A drone's motor base sits on the end of a carbon arm tube, and this piece closes the joint from above.

Datum: rotor axis at x = 0, tube axis at z = 0, x pointing outward, so the joint lies at negative x.
- Tube: 28 outside, 25 inside, running through the joint. It has a 3.1 mm hole in its top at x = -61.5, by which the rotor must be held upright.
- Base: half-round seat under the tube from x = -80 to -40, flat top at z = -0.2, four M3 threads 7 deep at x = -76 and -56, y = ±16.5. A wall rises at x = -40.
- Rotor thrust of 100 N at x = 0 levers the tube up against this piece near x = -76 with about 110 N; motor torque adds 3 N m.
- Outdoors, with vibration. 1,440 a year.

The cap has to grip a thin tube evenly, so its bore is milled to 28.05 mm and its face stops 0.2 mm above the tube's axis. With the base's own 0.2 mm, that leaves 0.4 mm to close on. 6061-T6 mills well and suits the light load. At this number a casting would still need its bore and seats machined.

The arch is about 2.5 mm thick and runs out into four ears. The prying force falls mostly on the two inboard screws, at most about 55 N each, so the arch's flanks run on at full height to carry those ears. The crown itself ends at x = -72, in a notch 25 mm wide. Screw heads sit in 6.2 mm pockets at z = 6.

A rib 11 mm wide along the crown gives the locating screw 4 mm of thread where the arch alone has 2.5. That screw enters the tube's hole and keeps the rotor upright. A raised block stands on the rib. The cap ends 0.2 mm short of the base's wall.

CAD program (CadQuery, mm):

```python
"""Clamp cap."""

import math
import cadquery as cq

FIT = 0.05  # play of the tube in its clamp
TUBE_D = 28
POD_D = 75
NECK_W, NECK_BLEND, NECK_END, NECK_STEP = 32, 40, -80, -40
EAR_XS, EAR_Y, EAR_D, EAR_BLEND = (-76, -56), 16.5, 8, 3.2
SPLIT, CAP_GAP = 0.4, 0.2  # gaps under the cap and at its end
CAP_R, CAP_START, CAP_EAR_H, CAP_SEAT_Z, CAP_BORE_D = 16.5, -72, 5, 6, 6.2
CAP_NOTCH_W, CAP_NOTCH_R = 25, 10  # the arch's flanks run on past its crown and carry the inboard ears
CAP_RIB_W, CAP_RIB_Z, CAP_RIB_BLEND, CAP_BLOCK, CAP_TOP = 11, 18, 4.2, (-56, -45), 19.5  # rib along the crown, and the block on it
LOCATOR_X = -61.5


EARS = [(x, y) for x in EAR_XS for y in (-EAR_Y, EAR_Y)]


def pod_outline(height):
    """Neck and the clamp's four ears, in plan, as far as the motor housing."""
    outer, inner = EAR_XS
    r, reach = EAR_D / 2, EAR_D / 2 + EAR_BLEND

    # blends between the ears and the neck's straight flank
    flank = math.asin((NECK_W / 2 + EAR_BLEND - EAR_Y) / reach)
    dx, dy = r * math.cos(flank), r * math.sin(flank)
    run = reach * math.cos(flank)

    # centre of the blend between neck and housing
    by = NECK_W / 2 + NECK_BLEND
    bx = -math.sqrt((POD_D / 2 + NECK_BLEND) ** 2 - by**2)
    housing = POD_D / 2 / (POD_D / 2 + NECK_BLEND)

    # blend between the last ear and the neck's curved flank
    d = math.hypot(bx - inner, by - EAR_Y)
    a = math.atan2(by - EAR_Y, bx - inner) - math.acos(
        (reach**2 + d**2 - (NECK_BLEND - EAR_BLEND) ** 2) / (2 * reach * d)
    )
    px, py = inner + reach * math.cos(a), EAR_Y + reach * math.sin(a)
    k = NECK_BLEND / (NECK_BLEND - EAR_BLEND)

    return (
        cq.Workplane("XY")
        .moveTo(NECK_END, 0)
        .lineTo(NECK_END, EAR_Y)
        .tangentArcPoint((outer + dx, EAR_Y + dy), relative=False)
        .tangentArcPoint((outer + run, NECK_W / 2), relative=False)
        .lineTo(inner - run, NECK_W / 2)
        .tangentArcPoint((inner - dx, EAR_Y + dy), relative=False)
        .tangentArcPoint((inner + r * math.cos(a), EAR_Y + r * math.sin(a)), relative=False)
        .tangentArcPoint((bx + k * (px - bx), by + k * (py - by)), relative=False)
        .tangentArcPoint((bx * housing, by * housing), relative=False)
        .lineTo(bx * housing, 0)
        .close()
        .extrude(height)
        .mirror("XZ", union=True)
    )


def cap_section(length):
    """The clamp cap seen along the tube: an arch that runs out into the ears, with a rib on its crown."""
    ear = EAR_Y + EAR_D / 2
    touch = math.atan2(CAP_EAR_H, ear) + math.acos(CAP_R / math.hypot(ear, CAP_EAR_H))
    y, z = CAP_R * math.cos(touch), CAP_R * math.sin(touch)

    # blend between the arch and the rib
    rib = CAP_RIB_W / 2
    blend_y = rib + CAP_RIB_BLEND
    blend_z = math.sqrt((CAP_R + CAP_RIB_BLEND) ** 2 - blend_y**2)
    k = CAP_R / (CAP_R + CAP_RIB_BLEND)

    plane = cq.Workplane("YZ", origin=(NECK_END, 0, 0))
    bore = plane.circle((TUBE_D + FIT) / 2).extrude(length)
    return (
        cq.Workplane("YZ", origin=(NECK_END, 0, 0))
        .moveTo(-ear, SPLIT / 2)
        .lineTo(-ear, CAP_EAR_H)
        .lineTo(-y, z)
        .tangentArcPoint((-k * blend_y, k * blend_z), relative=False)
        .tangentArcPoint((-rib, blend_z), relative=False)
        .lineTo(-rib, CAP_TOP)
        .lineTo(rib, CAP_TOP)
        .lineTo(rib, blend_z)
        .tangentArcPoint((k * blend_y, k * blend_z), relative=False)
        .tangentArcPoint((y, z), relative=False)
        .lineTo(ear, CAP_EAR_H)
        .lineTo(ear, SPLIT / 2)
        .close()
        .extrude(length)
        .cut(bore)
    )


def cap_notch(height):
    """The notch in the clamp cap's crown, between its inboard ears."""
    return (
        cq.Workplane("XY", origin=(CAP_START - CAP_NOTCH_W / 2, 0, 0))
        .rect(CAP_NOTCH_W, CAP_NOTCH_W)
        .extrude(height)
        .edges("|Z")
        .fillet(CAP_NOTCH_R)
    )


cap = (
    cap_section(NECK_STEP - CAP_GAP - NECK_END)
    .intersect(pod_outline(CAP_TOP + 1))
    .cut(cap_notch(CAP_TOP + 1))
)
for x in (CAP_BLOCK[0] - 10, CAP_BLOCK[1] + 10):
    cap = cap.cut(
        cq.Workplane("XY", origin=(x, 0, CAP_RIB_Z)).box(20, NECK_W, 5, centered=(True, True, False))
    )
cap = (
    cap.copyWorkplane(cq.Workplane("XY", origin=(0, 0, CAP_R)))
    .pushPoints(EARS)
    .cboreHole(2 * 1.6, CAP_BORE_D, CAP_R - CAP_SEAT_Z, CAP_R)
)
cap = (
    cap.copyWorkplane(cq.Workplane("XY", origin=(0, 0, CAP_RIB_Z)))
    .pushPoints([(LOCATOR_X, 0)])
    .hole(2 * 1.5, 6)
)

result = cap
```
